- Carrying handle on the lid of a bench grinder. The whole machine, with a batch inside, hangs from it: 115 N upward.
- Bare or gloved hand, four fingers: about 85 mm wide and 20 mm thick.
- Datum: the lid's flat top, at its centre.
- Lid: 1.5 mm thick, flat from 67 to 90 mm from the centre, and sunk by 2.5 mm within 56 mm.
- Two M4 screws, each with a nylon sealing washer under its head, come up through the lid, 72 mm to each side of the centre, and reach 3.7 mm above it. No powder may get through at the screws.
- Room above the lid: 90 mm.
- Wiped with damp cloths; 4,000 a year.

I make it a low arch with two feet, investment cast in 304 stainless and polished. Casting gives the curved grip and the solid feet in one piece.

The arch is 159 mm long and 27 mm high. At the edges of an 85 mm hand its underside is still 20 mm above the lid's flat, and the sunk middle adds 2.5 mm.

The grip is 14 mm wide and 3.5 mm thick, with edges rounded to 1 mm. Taken as a plain beam between the screws, with all the load at its middle, it bears 115 N × 144 mm / 4 / 27 mm³ = 153 MPa. A hand spreads the load and the feet are held, so the real figure is lower.

Each foot is 12 mm long and stands wholly on the lid's flat ring. Its M4 thread is blind and 6.5 mm deep, so the top stays smooth and no powder gets out through the foot. The way out between foot and lid is shut by the nylon washer under the screw's head.

The part in CadQuery (millimetres):

```python
"""Handle."""

from math import radians, tan
import cadquery as cq

TAP_DRILL, TAP_RUN_ON = 3.3, 1.5  # blind M4 holes are drilled this much deeper than their thread
HANDLE_L, HANDLE_H, HANDLE_W, HANDLE_T, HANDLE_FOOT, HANDLE_X, HANDLE_TAP = 159, 27, 14, 3.5, 12, 72, 6.5


def blind_m4(depth):
    """A blind M4 hole up from z = 0, with its tap drill's run-on and point."""
    r, top = TAP_DRILL / 2, depth + TAP_RUN_ON
    return (
        cq.Workplane("XZ")
        .polyline([(0, 0), (0, top + r * tan(radians(31))), (r, top), (r, depth), (4 / 2, depth), (4 / 2, 0)])
        .close()
        .revolve(360, (0, 0, 0), (0, 1, 0))
    )


def handle_casting():
    foot, shoulder = HANDLE_L / 2, (HANDLE_L / 2 - 6.5, HANDLE_H - 10.5)
    under = cq.Edge.makeThreePointArc(
        cq.Vector(-foot + 28, 0, HANDLE_H - 8.5),
        cq.Vector(0, 0, HANDLE_H - HANDLE_T),
        cq.Vector(foot - 28, 0, HANDLE_H - 8.5),
    )
    # the inside of each leg runs on tangent from the underside
    leg = cq.Edge.makeTangentArc(under.endPoint(), under.tangentAt(1), cq.Vector(foot - HANDLE_FOOT, 0, 0))
    knee = leg.positionAt(0.5)
    return (
        cq.Workplane("XZ")
        .moveTo(-shoulder[0], shoulder[1])
        .threePointArc((0, HANDLE_H), shoulder)
        .lineTo(foot, 0)
        .lineTo(foot - HANDLE_FOOT, 0)
        .threePointArc((knee.x, knee.z), (foot - 28, HANDLE_H - 8.5))
        .threePointArc((0, HANDLE_H - HANDLE_T), (-foot + 28, HANDLE_H - 8.5))
        .threePointArc((-knee.x, knee.z), (HANDLE_FOOT - foot, 0))
        .lineTo(-foot, 0)
        .close()
        .extrude(HANDLE_W / 2, both=True)
        .edges()
        .filter(lambda e: abs(e.Center().y) > 1 and e.Center().z > 1)
        .fillet(1)
    )


handle = handle_casting()
for x in (HANDLE_X, -HANDLE_X):
    handle = handle.cut(blind_m4(HANDLE_TAP).translate((x, 0, 0)))

result = handle
```
